- Grips an 8 mm plastic tube in a push-in air fitting. The tube goes in by hand, must not pull out, and comes free when a collar is pressed.
- Datum: a ledge in the fitting's shell, heights in mm. Above it the bore is 12.8 wide. Below it is a room 11.9 wide and 4.3 deep.
- A guide presses down on the gripper from above, over everything outside a circle of 11.2.
- The tube enters from above through the middle.
- The release collar surrounds the tube. Its nose, 9.4 wide outside, stands 2.2 below the ledge and can be pushed down 1.5 further. The grip must then open past 8 mm.
- Pull on the tube: 100 N by hand plus 50 mm² x 0.7 = 35 N of air at 7 bar.
- Compressed air, 0 to 45 °C.
- Two fittings to a valve, 400,000 grippers a year.

A tube that goes in easily and locks when pulled calls for teeth that lean inward and down. Pushing the tube in spreads them; pulling it back makes them bite harder.

Eight teeth hang from a flat ring of 12.7 mm, trapped on the ledge. Each slopes at 70° and then at 59° to its tip. The tips stand on a 7.5 mm circle, so they press on an 8 mm tube at once. The collar's nose slides down them and opens them to about 9.2 mm.

The strip is 0.1 mm hard-rolled stainless. I estimate 0.7% strain at full opening, about its limit, and thicker strip would strain more. Each tooth carries 135 / 8 = 17 N. I expect the eight to yield near 150 N, a small margin to be tested.

The teeth come out of the ring's own middle. They are 3 mm wide at the root and narrow to 1 mm, because eight tips must fit round the centre. A progressive die punches, bends and blanks them.

The model, in FreeCAD:

```python
"""Gripper. The claws stand on 7.5 mm under the raised collar and brace against the tube's pull; the collar's nose slides down them and spreads them to 9.2."""

from math import cos, radians, sin, tan
import FreeCAD as App
import Part
from FreeCAD import Vector

SKIRT_D = 12.8
GRIP_D, GRIP_T, TEETH = SKIRT_D - 0.1, 0.1, 8
TOOTH_ROOT, TOOTH_BEND, TOOTH_W, TOOTH_TAPER, TOOTH_RELIEF = 5.9, 0.45, (3, 1), 2.5, 0.2  # the bends' radius is that of the strip's middle
FINGER_L, FINGER_ANGLE, CLAW_L, CLAW_ANGLE = 2.1, 70, 2.2, 59  # a tooth is a spring finger that ends in a claw
SHOULDER_R = TOOTH_ROOT - TOOTH_BEND * tan(radians(FINGER_ANGLE / 2))
KNEE_R, KNEE_Z = SHOULDER_R - FINGER_L * cos(radians(FINGER_ANGLE)), GRIP_T / 2 - FINGER_L * sin(radians(FINGER_ANGLE))
Z = Vector(0, 0, 1)


def polar(centre, radius, angle):
    """The point at an angle from +x towards +z about a centre in the XZ plane."""
    return centre + Vector(radius * cos(radians(angle)), 0, radius * sin(radians(angle)))


def strip_side(d):
    """One side of the bent strip, at a distance d above its middle."""
    mean_angle = (FINGER_ANGLE + CLAW_ANGLE) / 2
    shoulder = Vector(TOOTH_ROOT, 0, GRIP_T / 2 - TOOTH_BEND)
    knee = polar(Vector(KNEE_R, 0, KNEE_Z), TOOTH_BEND / cos(radians((FINGER_ANGLE - CLAW_ANGLE) / 2)), 90 + mean_angle)
    start = Vector(TOOTH_ROOT + GRIP_T, 0, GRIP_T / 2 + d)
    s1, s2, s3 = [polar(shoulder, TOOTH_BEND + d, a) for a in (90, 90 + FINGER_ANGLE / 2, 90 + FINGER_ANGLE)]
    k1, k2, k3 = [polar(knee, TOOTH_BEND - d, a) for a in (FINGER_ANGLE - 90, mean_angle - 90, CLAW_ANGLE - 90)]
    end = claw.multVec(Vector(0, 0, -d))
    curves = [Part.LineSegment(start, s1), Part.Arc(s1, s2, s3), Part.LineSegment(s3, k1), Part.Arc(k1, k2, k3), Part.LineSegment(k3, end)]
    return start, end, [c.toShape() for c in curves]


root, tip = TOOTH_W
claw = App.Placement(Vector(KNEE_R, 0, KNEE_Z), App.Rotation(Vector(0, 1, 0), 180 - CLAW_ANGLE)) * App.Placement(Vector(CLAW_L, 0, 0), App.Rotation())

top_start, top_end, top = strip_side(GRIP_T / 2)
low_start, low_end, low = strip_side(-GRIP_T / 2)
ends = [Part.makeLine(top_start, low_start), Part.makeLine(top_end, low_end)]
strip = Part.Face(Part.Wire(Part.sortEdges(top + low + ends)[0]))
strip.translate(Vector(0, -root / 2, 0))
tooth = strip.extrude(Vector(0, root, 0))
for side in (1, -1):
    points = [Vector(x, side * y, -2 * GRIP_T) for x, y in ((0, tip / 2), (0, root / 2), (-TOOTH_TAPER, root / 2), (0, tip / 2))]
    taper = Part.Face(Part.makePolygon(points)).extrude(Vector(0, 0, 4 * GRIP_T))
    tooth = tooth.cut(taper.transformed(claw.toMatrix()))

points = [App.Rotation(Z, (k + 0.5) * 360 / TEETH).multVec(Vector(TOOTH_ROOT, y, 0)) for k in range(TEETH) for y in (-root / 2 - TOOTH_RELIEF, root / 2 + TOOTH_RELIEF)]
opening = Part.Face(Part.makePolygon(points + points[:1])).extrude(Vector(0, 0, GRIP_T))
gripper = Part.makeCylinder(GRIP_D / 2, GRIP_T).cut(opening)
gripper = gripper.multiFuse([tooth.rotated(Vector(0, 0, 0), Z, (k + 0.5) * 360 / TEETH) for k in range(TEETH)]).removeSplitter()

result = gripper
Part.show(result)
```
